One spring carries a front corner of a compact car and surrounds its damper.

- Lower seat: takes a coil of 62 mm mean radius, centred 6 mm off the damper's axis toward the wheel, tilted 7° with its high side at the wheel and 2.5° crosswise
- Upper seat: takes a level coil of 57 mm mean radius on the axis
- Coil centres are 260 mm apart when extended; the stroke is 166 mm.
- Rate 20 to 26 N/mm, with 3,800 N on the strut 70 to 100 mm from full extension; gas in the damper gives about 0.2 kN of it
- Still clamped at full extension; coils must not touch at full stroke
- Room: between 45 and 115 mm from the axis
- Stones and salt
- 50,000 a year

Rate and stress fix the wire. With 15 mm silicon-chromium steel, 160 mm mean diameter and 5.4 working turns, the rate is about 22.5 N/mm. At full stroke, with 5.5 kN, the wire sees about 760 MPa.

The spring has 6.85 turns in all, wound right-handed. It is made 350 mm long and squeezed to 275 mm when fitted, so about 1.7 kN keeps it seated at full extension. The shape here is the fitted one.

The ends are drawn in to 62 and 57 mm radius to suit the seats, and the lower one lies at the seat's tilt. A CNC coiler sets radius and pitch as it goes, so this needs no special tool. Powder coat protects the wire.

The working coils are pitched evenly, at 47 to 48 mm, so that none closes early. Full stroke takes 166 / 5.4 = 31 mm from each, which leaves only 1 to 2 mm between them. That is the weak point, and needs a test.

The model, in CadQuery:

```python
"""Coil spring."""

from math import cos, radians, sin
import cadquery as cq

WIRE = 15
COIL_R, FOOT_COIL_R, TOP_COIL_R = 80, 62, 57
SEAT_X, SEAT_Z, SEAT_LEAN, SEAT_NOD, TOP_COIL_Z = -6, 345, 7, 2.5, 605
COILS = [  # turns from +x, radius, centre x, centre z, lean about y, nod about x
    (0.25, FOOT_COIL_R, SEAT_X, SEAT_Z, SEAT_LEAN, SEAT_NOD),
    (0.75, FOOT_COIL_R, SEAT_X, SEAT_Z, SEAT_LEAN, SEAT_NOD),
    (1, 64.5, SEAT_X, 347, SEAT_LEAN, SEAT_NOD),
    (1.25, COIL_R, -4, 352, 6.5, 4.5),
    (1.5, COIL_R, -14.5, 373, 7, 2),
    (2.5, COIL_R, -6.5, 420, 6, 1.5),
    (5.25, COIL_R, -1.5, 551.5, 5.5, 1.5),
    (6, COIL_R, 10.5, 588, 3.5, 2),
    (6.45, TOP_COIL_R, 0, TOP_COIL_Z - 0.5, 0, 0),
    (6.65, TOP_COIL_R, 0, TOP_COIL_Z, 0, 0),
    (7.1, TOP_COIL_R, 0, TOP_COIL_Z, 0, 0)]


def polar(r, angle):
    return r * cos(radians(angle)), r * sin(radians(angle))


def wire_point(turn):
    a, b = next((a, b) for a, b in zip(COILS, COILS[1:]) if turn <= b[0] or b is COILS[-1])
    r, x, z, lean, nod = (p + (q - p) * (turn - a[0]) / (b[0] - a[0]) for p, q in zip(a[1:], b[1:]))
    coil = (
        cq.Location((x, 0, z - SEAT_Z))
        * cq.Location((0, 0, 0), (0, 1, 0), lean)
        * cq.Location((0, 0, 0), (1, 0, 0), nod)
    )
    return cq.Vector((coil * cq.Location((*polar(r, 360 * turn), 0))).toTuple()[0])


def spring_path():
    first, last = COILS[0][0], COILS[-1][0]
    steps = round(8 * (last - first))
    ways = [(wire_point(end + 0.01) - wire_point(end - 0.01)).normalized() for end in (first, last)]
    points = [wire_point(first + (last - first) * k / steps) for k in range(steps + 1)]
    return cq.Workplane("XY").spline(points, tangents=ways, scale=False)


path = spring_path()
start = cq.Plane(origin=path.val().startPoint(), normal=path.val().tangentAt(0))
result = cq.Workplane(start).circle(WIRE / 2).sweep(path, isFrenet=True)
```
